The housing round an X-ray tube consists of an upper and a lower plastic shell, each 3 mm thick, which meet at a 2 mm seam with foam tape in it. Four small pieces along the sides must tie the shells together and keep the tape squeezed. Each belongs permanently to the upper shell. The lower shell must come off from outside for service, by an M5 button-head screw in each piece, 12 mm long, that sits 16 mm below the seam. Both walls are curved there, and their inner surfaces are available as data. The shells weigh 6.9 kg together and float on springs, so one tie could see 68 N at worst. 240 a year.

The back of this tab has to follow two different curved walls, which makes printing in PA12 powder the direct way: the shells' own surfaces shape it, and no tool is needed.

It is 24 mm wide and about 8 thick. Above the seam a lap of 14 mm is bonded inside the upper shell, with 0.15 mm left for the glue. Pulled along the wall, the glued area of 24 x 14 mm sees 68 / 336 = 0.2 MPa. The gantry also rolls the housing onto its side. The 68 N then act across the wall at the screw, 24 mm from the middle of the lap, and add 68 x 24 / (24 x 14² / 6) = 2.1 MPa, so the lap's edge sees 2.3 MPa in peel. That asks for a toughened structural adhesive on roughened faces, and a bonded sample must be pulled this way before the glue is settled.

Below the seam the foot runs on to 9 mm past the screw, behind the lower shell. Threads cut in nylon would wear with repeated service, so a hole takes a heat-set brass M5 insert, 6 mm long. The hole is 6.4 mm wide, because such inserts are about 7 mm over their knurls. A 6 mm hole would be 0.4 mm too tight, and the insert would have to push 1 mm of nylon aside instead of 0.6. If the insert's maker gives another figure, the hole follows that. The screw draws the lower shell against the foot. The tab stays unpainted, since it is out of sight.

CAD program (FreeCAD, mm):

```python
"""Side seam tab. Its lap is bonded inside the upper cover. Its foot holds a heat-set insert, to which the lower cover is screwed.

The result's origin lies on the lower cover's outer face, at the screw: x runs along the seam, y up toward it, and z outward."""

import math
import FreeCAD as App
import Part
from FreeCAD import Vector

WALL = 3
BOND = 0.15
TUBE_SEAM_Z = 262
TUBE_TILT = 7
TUBE_ROOF = 545
TUBE_FLOOR = 64
TUBE_UPPER = [(245, -420, 385, 262, 200, 0.2, 0.123), (305, -400, 368, 254, 190, 0.19, 0.123), (385, -290, 322, 228, 140, 0.1, 0.09), (465, -244, 266, 196, 96, 0.03, 0.035),
              (528, -222, 222, 174, 72, 0, 0), (543, -211, 209, 164, 68, 0, 0), (TUBE_ROOF, -196, 194, 150, 62, 0, 0)]
TUBE_LOWER = [(279, -417, 383, 262, 200, 0.2, 0.123), (195, -402, 370, 254, 195, 0.2, 0.085), (114, -350, 325, 234, 175, 0.2, 0.03), (72, -262, 250, 192, 135, 0.2, 0),
              (TUBE_FLOOR, -200, 200, 150, 100, 0.2, 0)]
RUB_STRIP_Z = -16
RUB_STRIP_END = -170
TAB_WIDE = 24
TAB_T = 8
TAB_FOOT = 9
TAB_LAP = 15
INSERT_D = 6.4  # hole for the heat-set M5 insert, which is about 7 over its knurls
SEAM_SCREWS_X, SEAM_SCREW_Z = (150, RUB_STRIP_END + 6), RUB_STRIP_Z

TUBE_SEAM = App.Placement(Vector(0, 0, TUBE_SEAM_Z), App.Rotation(Vector(0, 1, 0), -TUBE_TILT))


def loop(corners, per=3):
    """Points on the smooth closed curve (a cubic B-spline) that lies inside these corners."""
    n, out = len(corners), []
    for i in range(n):
        for t in (k / per for k in range(per)):
            weights = ((1 - t) ** 3, 3 * t**3 - 6 * t * t + 4, -3 * t**3 + 3 * t * t + 3 * t + 1, t**3)
            out.append(tuple(sum(w * corners[(i + j - 1) % n][a] for j, w in enumerate(weights)) / 6 for a in range(3)))
    return out


def faired(rows, count):
    """Rows at even steps, on fair curves that follow the given ones and never overshoot them."""
    steps = [math.dist(a, b) ** 0.5 for a, b in zip(rows, rows[1:])]
    rates = [[(v - u) / h for u, v in zip(a, b)] for a, b, h in zip(rows, rows[1:], steps)]
    slopes = [rates[0], *([2 * p * q / (p + q) if p * q > 0 else 0 for p, q in zip(a, b)] for a, b in zip(rates, rates[1:])), rates[-1]]
    out = []
    for i in range(count):
        s, k = i * sum(steps) / (count - 1), 0
        while k < len(steps) - 1 and s > steps[k]:
            s, k = s - steps[k], k + 1
        t, h = s / steps[k], steps[k]
        out.append([(1 + 2 * t) * (1 - t) ** 2 * a + t * (1 - t) ** 2 * h * p + t * t * (3 - 2 * t) * b + t * t * (t - 1) * h * q for a, b, p, q in zip(rows[k], rows[k + 1], slopes[k], slopes[k + 1])])
    return [out[0], *([(a + 2 * b + c) / 4 for a, b, c in zip(*near)] for near in zip(out, out[1:], out[2:])), out[-1]]


def net(section, rows, wall=0.0, count=30, per=3, shut=(False, False)):
    """The rings of points of a skin, moved in by wall along its normals. A shut end stays flat; past an open end the room inside runs on a little."""
    rings = [[Vector(*p) for p in loop(section(*row), per)] for row in faired(rows, count)]
    if not wall:
        return rings
    n, middles, out = len(rings[0]), [sum(ring, Vector()) * (1 / len(ring)) for ring in rings], []
    for i, ring in enumerate(rings):
        before, after = rings[max(i - 1, 0)], rings[min(i + 1, count - 1)]
        normals = []
        for j, p in enumerate(ring):
            along = sum((v * (1 / v.Length) for v in (after[j] - p, p - before[j]) if v.Length), Vector())
            normal = (ring[(j + 1) % n] - ring[j - 1]).cross(along)
            normals.append(normal * (1 / normal.Length))
        out.append(normals)
    step = wall * math.copysign(1, sum(v.dot(p - middles[count // 2]) for v, p in zip(out[count // 2], rings[count // 2])))
    out = [[p - v * step for p, v in zip(ring, normals)] for ring, normals in zip(rings, out)]
    for end, closed in zip((0, -1), shut):
        ring = rings[end]
        inward = (ring[n // 3] - ring[0]).cross(ring[2 * n // 3] - ring[0])
        inward = inward * (math.copysign(1, inward.dot(middles[3 if end == 0 else -4] - middles[end])) / inward.Length)
        depth = wall if closed else -math.copysign(0.5, wall)
        ways = [inward if closed else (q - p) * (1 / (q - p).Length) for p, q in zip(ring, rings[1 if end == 0 else -2])]
        out[end] = [p + w * ((depth - inward.dot(p - middles[end])) / inward.dot(w)) for p, w in zip(out[end], ways)]
    return out


def lofted(rings):
    """A solid through rings of points."""
    wires = []
    for ring in rings:
        curve = Part.BSplineCurve()
        curve.interpolate(Points=ring, PeriodicFlag=True, Parameters=[float(k) for k in range(len(ring) + 1)])
        wires.append(Part.Wire([curve.toShape()]))
    return Part.makeLoft(wires, True, False, False, 8)


def box_corners(a0, a1, b0, b1, r, bulge=0.0, rounding=0.0):
    """Corners for loop() of a rectangle with round corners and crowned sides."""
    a, b, k = (a0 + a1) / 2, (b0 + b1) / 2, r * rounding
    return [(a1, b1 - r), (a1 - k, b1 - k), (a1 - r, b1), (a, b1 + bulge), (a0 + r, b1), (a0 + k, b1 - k), (a0, b1 - r), (a0 - bulge, b),
            (a0, b0 + r), (a0 + k, b0 + k), (a0 + r, b0), (a, b0 - bulge), (a1 - r, b0), (a1 - k, b0 + k), (a1, b0 + r), (a1 + bulge, b)]


def tube_section(z, front, rear, half, corner, rounding, slope):
    return [(x, y, z + slope * x) for x, y in box_corners(front, rear, -half, half, corner, 3, rounding)]


SKINS = {"tube upper": (tube_section, TUBE_UPPER, 30, True), "tube lower": (tube_section, TUBE_LOWER, 18, True)}


def rings_of(name, wall=0):
    section, rows, count, shut = SKINS[name]
    return net(section, rows, wall, count, shut=(False, shut))


def skin(name, wall=0):
    """The outer body of a cover, or with a wall the room inside it, in the seam's frame."""
    return lofted(rings_of(name, wall)).transformed(TUBE_SEAM.inverse().toMatrix())


def on_lower_cover(x, z, way):
    """The placement that touches the lower tube cover where a line from its middle comes out: x runs along the seam, y toward it."""
    cover, middle = skin("tube lower"), Vector(x, 0, z)
    inside = Part.makeLine(middle, middle + way * 1000).common(cover)
    at = max((v.Point for v in inside.Vertexes), key=lambda p: (p - middle).dot(way))
    face = min(cover.Faces, key=lambda f: f.distToShape(Part.Vertex(at))[0])
    out = face.normalAt(*face.Surface.parameter(at))
    along = Vector(0, 0, 1).cross(out)
    return App.Placement(at, App.Rotation(along, out.cross(along), out, "ZXY"))


wall = on_lower_cover(SEAM_SCREWS_X[0], SEAM_SCREW_Z, Vector(0, -1, 0))
along = wall.Rotation.multVec(Vector(1, 0, 0))
up = Vector(0, 0, 1)
plan = App.Placement(Vector(wall.Base.x, wall.Base.y, 0), App.Rotation(along, up.cross(along), up, "ZXY"))


def block(z0, z1):
    """The tab's plan between two heights over the seam."""
    box = Part.makeBox(TAB_WIDE, WALL + 2 * TAB_T, z1 - z0, Vector(-TAB_WIDE / 2, -TAB_T, z0))
    return box.transformed(plan.toMatrix())


lap = block(0, TAB_LAP).common(skin("tube upper", WALL + BOND))
foot = block(wall.Base.z - TAB_FOOT, 0)
part = lap.fuse(foot).removeSplitter().common(skin("tube lower", WALL + BOND))
part = part.transformed(wall.inverse().toMatrix())
part = part.cut(Part.makeCylinder(INSERT_D / 2, 2 * TAB_T, Vector(0, 0, -2 * TAB_T)))

result = part.removeSplitter()
Part.show(result)
```
